Please design the chip cover for one bay of rail on our robot track. The carriage runs the whole length and partly reaches under the cover from the track's inner side.

Supports stand every 1,500 mm. Their flat tops are height zero, and the line midway between their screws is the sideways datum. For each cover end a support has two M5 threads, 12 mm either side of that line and 16 mm from the support's middle. Supports can stand about half a millimetre out of place. Their outer side is 34.5 mm outboard.

The carriage's low part passes 20 mm below the support tops. Its upright rib runs 51 mm inboard, and above everything its plate passes at a height of 10 mm. The beam's top is 115 mm below zero, and its face 22 mm outboard.

People will tread on the cover, with 1 kN anywhere between supports, and it must not touch the carriage. Quantity: 1,400 a year.

A flat strip over a 1,500 mm span would sag onto the carriage, so its edges have to carry it. From 3 mm S235 sheet I fold a top 82 mm wide, a lip at the inner edge and a deep skirt at the outer one.

The lip ends 12 mm below the supports' tops. That leaves 8 mm to the carriage's low part, and it stands 8 mm from the rib. My estimate for a 1 kN foot at mid-span is 3.5 mm at the lip and 125 MPa; it should be tested on the first piece.

The skirt drops 72 mm from the top surface, just outside the supports, then flares out at 35° and ends 5 mm above the beam's top. It closes the outer side and sheds chips more than 40 mm clear of the beam's face.

Four 6.5 mm holes for M5 screws let the cover line up on supports that are slightly off. Low-headed screws stay under the carriage plate. A 1 mm seam separates the covers.

The model, in CadQuery:

```python
"""Cover. Here z = 0 is its top surface, 3 mm above the supports' tops; x runs outboard from the line midway between the screws."""

import math
import cadquery as cq

SIDES = (-1, 1)  # left, right
SHEET = 3


def flared(path, out, angle):
    """A path is the middle line of a folded sheet. This one runs on from its last, upright leg at an angle, until it stands so far out."""
    (_, before), (x, z) = path[-2:]
    return [*path, (x + out, z + math.copysign(out / math.tan(math.radians(angle)), z - before))]


SEAM = 1  # between sheets that lie end to end
COVER_L = 1500
COVER_PATH = flared([(-41.5, -15), (-41.5, -1.5), (37.5, -1.5), (37.5, -72)], 28, 35)
COVER_SCREW_X, COVER_SCREW_Y, COVER_HOLE = 12, 16, 6.5  # the holes are wide, for posts that stand on the raw beam


def folded(path, t, length):
    """A sheet that is folded along a path."""
    points = [cq.Vector(x, z, 0) for x, z in path]
    directions = [(b - a).normalized() for a, b in zip(points, points[1:])]
    normals = [cq.Vector(-d.y, d.x, 0) * (t / 2) for d in directions]
    miters = [(a + b) * (1 / (1 + a.dot(b) / a.dot(a))) for a, b in zip(normals, normals[1:])]
    shifts = [normals[0], *miters, normals[-1]]
    rim = [p + s for p, s in zip(points, shifts)] + [p - s for p, s in zip(points, shifts)][::-1]
    sheet = cq.Workplane("XZ").polyline([(p.x, p.y) for p in rim]).close().extrude(length / 2, both=True)
    for corner, miter, a, b in zip(points[1:], miters, normals, normals[1:]):
        inward = miter * math.copysign(1, a.cross(b).z)
        for p, radius in ((corner + inward, t), (corner - inward, 2 * t)):
            sheet = sheet.edges("|Y").edges(cq.selectors.NearestToPointSelector((p.x, 0, p.y))).fillet(radius)
    return sheet


def cover_holes(length):
    return [(a * COVER_SCREW_X, b * (length / 2 - COVER_SCREW_Y)) for a in SIDES for b in SIDES]


path = COVER_PATH
length = COVER_L
holes = cover_holes(COVER_L)
diameter = COVER_HOLE
t = SHEET

result = folded(path, t, length - SEAM).cut(
    cq.Workplane("XY").pushPoints(holes).circle(diameter / 2).extrude(-2 * t)
)
```
